Exhaust gas from a 77 kW diesel arrives along the hull's side and must turn into a silencer that lies across it.

Put the origin on the silencer's inlet axis, at half its length, with x along it. The silencer's end plate has a 60.4 mm hole and its outer face at x = 315. A perforated baffle inside ends at x = 172. The incoming pipe, 60 mm outside, runs along y and ends at x = 405, y = 510, where a 70 mm long sleeve clamp joins the two butted ends. The hull's wall lies at x = 454, and a 15 mm heat wrap goes round the pipe beside it.

The pipe gets hot, wet and sooty. One per vehicle, 40 a year.

A single bend joins the two axes, so this is one length of 60 × 2 tube in 304 stainless, bent cold. It stands the heat and the condensate without paint, and avoids a welded elbow with two more seams.

The centreline radius is 90 mm. The bend then begins at x = 315, exactly at the end plate's outer face; a larger radius would start inside the hole. The tube reaches 122 mm in from that face and stops 21 mm short of the baffle.

After the bend it runs straight for 420 mm, so the clamp has a round, true end to grip. The wrapped pipe is 90 mm across, which leaves 4 mm to the wall.

The model, in OpenSCAD:

```openscad
// Exhaust elbow.

$fn = 192;

SKIN = 2;
SILENCER_X = -20;
SILENCER_Y = 170;
SILENCER_HALF = 313;
EXHAUST_D = 60;
EXHAUST_X = 385;
EXHAUST_BEND = 90;
EXHAUST_JOINT = 680;

eps = 0.01;

d = EXHAUST_D;
wall = SKIN;

// From inside the silencer, about its inlet's axis.
module exhaust_course(r, over = 0) {
    start = SILENCER_HALF - 120;
    corner = EXHAUST_X - SILENCER_X;
    end = EXHAUST_JOINT - SILENCER_Y;

    translate([start - over, 0, 0])
        rotate([0, 90, 0])
            cylinder(r = r, h = corner - EXHAUST_BEND - start + over + eps);

    translate([corner - EXHAUST_BEND, EXHAUST_BEND, 0])
        rotate([0, 0, -90])
            rotate_extrude(angle = 90)
                translate([EXHAUST_BEND, 0])
                    circle(r);

    translate([corner, EXHAUST_BEND - eps, 0])
        rotate([-90, 0, 0])
            cylinder(r = r, h = end - EXHAUST_BEND + over + eps);
}

difference() {
    exhaust_course(d / 2);
    exhaust_course(d / 2 - wall, over = 1);
}
```
